Forty times a year we need a fixing point for cable bundles on the steel tubes of an outdoor construction robot. The bundles are 19 to 39 mm thick and run lengthwise along the tube; each is held by a strap up to 12 mm wide, which must be replaceable without tools. The smallest tube is 60 mm square with a 4 mm wall. A hanging cable loop may jerk at the strap with 300 N in any direction, and the bundle should be held clear of the tube so that wet concrete does not collect under it.

A small plate welded on edge along the tube makes a bridge: the bundle lies on top, and the strap goes through underneath. No hole is drilled in the tube, so no water gets in.

It is laser-cut from 6 mm S355. The opening is 32 mm wide at the tube and 24 mm at its top, 12 mm up, so a 12 mm strap threads through easily. The bundle rests 20 mm off the tube on an edge 56 mm long.

Two feet, each 24 mm long, take the welds. With the thickest bundle, a jerk of 300 N across the plate acts 40 mm up and bends them with 300 × 40 = 12,000 N·mm on 288 mm³, which is 42 MPa. The bar over the opening is 8 mm high and sees 28 MPa from an outward pull.

The part in CadQuery (millimetres):

```python
"""Tie bridge. Is welded on edge to a tube, and takes a cable strap."""

import cadquery as cq

CABLE_SADDLE_H = 20
TIE_BRIDGE_T = 6

half = [(12, CABLE_SADDLE_H - 8), (16, 0), (40, 0), (28, CABLE_SADDLE_H)]

result = (
    cq.Workplane("XY")
    .polyline([*half, *((-x, y) for x, y in half[::-1])])
    .close()
    .extrude(TIE_BRIDGE_T)
)
```
